A lifting arm's jib swings about an upright 35 mm pin, held in an upper eye and in this lower one, 240 mm beneath it. A strut, 45 x 45 x 3 mm tube, starts 45 mm from the pin's axis and pushes the eye against the pin with 10 kN; a collar 50 mm across sits on top, and a keeper plate under the eye holds the pin up and is fixed by an M8 screw 33 mm from the axis, toward the strut. The upper eye carries the jib's weight, the pin must slide in by hand through both eyes, and 300 are needed a year.

A 35 mm hole would leave little more of a 45 mm tube than its side walls, so the end of the strut becomes a solid block. I saw it from 45 mm square S235 bar, the strut's own outline, so the two weld flush.

The bore is 35.25 mm, a quarter of a millimetre over the pin. It is drilled in line with the upper eye after welding, so the pin slides through both. The pressure is 10,000 / (35 x 45) = 6.3 MPa.

Beside and behind the bore 4.9 mm of steel are left. That is thin, but the strut pushes, so the load goes into the thick side.

The block reaches 22.5 mm behind the axis and 45 mm ahead of it. That length leaves 11 mm between the bore and the keeper's M8 thread, which is blind and 15 mm deep.

The part in CadQuery (millimetres):

```python
"""Jib eye. The lower eye, tapped for the keeper."""

import cadquery as cq

bar_tube = (45, 45, 3, 5)
lead = 0.5  # lead-in chamfer
needle = (42, 35, 20)
bar_half = bar_tube[1] / 2
eye_reach, eye_hole = 45, needle[1] + 0.25
keeper_screw_at = 33
pitch = {3: 0.5, 5: 0.8, 6: 1, 8: 1.25, 10: 1.5, 12: 1.75, 16: 2, 20: 2.5, 24: 3}


def tapped(d, depth):
    """A blind tapped hole below z = 0, with its core hole three pitches deeper."""
    core, floor = (d - pitch[d]) / 2, depth + 3 * pitch[d]
    return (
        cq.Workplane("XZ")
        .polyline([(0, 0), (d / 2, 0), (d / 2, -depth), (core, -depth), (core, -floor), (0, -floor - 0.6 * core)])
        .close()
        .revolve(360, (0, 0), (0, 1))
    )


def eye_block():
    return (
        cq.Workplane("YZ", origin=(-bar_half, 0, 0))
        .rect(bar_tube[0], bar_tube[1])
        .extrude(bar_half + eye_reach)
        .edges("|X")
        .fillet(3)
        .faces("<Z")
        .workplane(origin=(0, 0, -bar_half))
        .cskHole(eye_hole, eye_hole + 2 * lead, 90)
    )


keeper_hole = (
    tapped(8, 15)
    .rotate((0, 0, 0), (1, 0, 0), 180)
    .translate((keeper_screw_at, 0, -bar_half))
)

result = eye_block().cut(keeper_hole)
```
